Two joints of a robot each have a spur pair between motor and reducer, and this is the driven gear. The pinion is given: module 2, 29 teeth, 20° pressure angle, 22 mm wide, 112 mm from the wheel's axis.

The wheel sits on the reducer's hollow input shaft, 70 mm in diameter, against a 75 mm shoulder. The shaft's key is 12 mm wide and stands 3 mm proud. From that shoulder to the roof of the chamber there are 24 mm, and the chamber is 176 mm across. The pinion begins 1 mm below the shoulder.

At peak the wheel passes on 57 N m, in both directions, and it turns at up to about 1,500 rpm in oil. Play between the teeth shows up at the tool, so keep it small. We need 400 a year.

The centre distance fixes the teeth: 2 × 112 / 2 − 29 = 83. The tips come to 170 mm, 3 mm clear of the chamber all round.

57 N m at the 83 mm pitch radius is 690 N on the teeth. On a 20 mm face that gives about 40 MPa at the root and some 430 MPa on the flank, which is light for 42CrMo4 bought quenched and tempered. So the blank is turned, hobbed and needs no case hardening. The face is 2 mm narrower than the pinion's and lies in its middle, so small errors along the shaft cost no contact.

Each tooth is 0.06 mm thinner than nominal, enough to run freely in oil with little play.

The bore is ground 0.04 mm under the shaft. Warmed, the wheel drops on; cold, it grips without any rocking on the key, which matters with a torque that keeps changing sign. The blank stays a plain disc, since at 20 mm there's little to gain from a web.

The model, in CadQuery:

```python
"""Large wheel."""

import math
import cadquery as cq

LEAD_IN = 0.5
PRESS = 0.04
BACKLASH = 0.06  # off each gear's tooth

module, teeth, width = 2, 83, 20
bore, key, fit = 70, (12, 3), -PRESS


def keyway_reach(bore, key):
    return bore / 2 + key[1] + 0.2


def involute_half(module, teeth, radius, backlash=BACKLASH):
    """Half the angle that a tooth takes up at this radius."""
    def unwound(r):
        angle = math.acos(min(1, module * teeth / 2 * math.cos(math.radians(20)) / r))
        return math.tan(angle) - angle
    thick = module * math.pi / 2 - backlash
    return thick / (module * teeth) + unwound(module * teeth / 2) - unwound(radius)


pitch = module * teeth / 2
root, tip = pitch - 1.25 * module, pitch + module
radii = [root + (tip - root) * share for share in (0, 0.2, 0.5, 0.75, 1)]


def point(tooth, side, r):
    angle = tooth * math.tau / teeth + side * involute_half(module, teeth, r)
    return r * math.cos(angle), r * math.sin(angle)


outline = cq.Workplane("XY").moveTo(*point(0, -1, root))
for k in range(teeth):
    if k > 0:
        outline = outline.lineTo(*point(k, -1, root))
    outline = (
        outline
        .spline([point(k, -1, r) for r in radii[1:]], includeCurrent=True)
        .threePointArc(point(k, 0, tip), point(k, 1, tip))
        .spline([point(k, 1, r) for r in radii[-2::-1]], includeCurrent=True)
    )
wheel = outline.close().extrude(width)

# bore, chamfered at both ends
bore_radius = (bore + fit) / 2
bore_cutter = (
    cq.Workplane("XZ")
    .polyline([
        (0, 0),
        (bore_radius + LEAD_IN, 0),
        (bore_radius, LEAD_IN),
        (bore_radius, width - LEAD_IN),
        (bore_radius + LEAD_IN, width),
        (0, width),
    ])
    .close()
    .revolve(360, (0, 0), (0, 1))
)
keyway = cq.Workplane("XY").box(
    keyway_reach(bore, key), key[0], width, centered=(False, True, False)
)

result = wheel.cut(bore_cutter).cut(keyway)
```
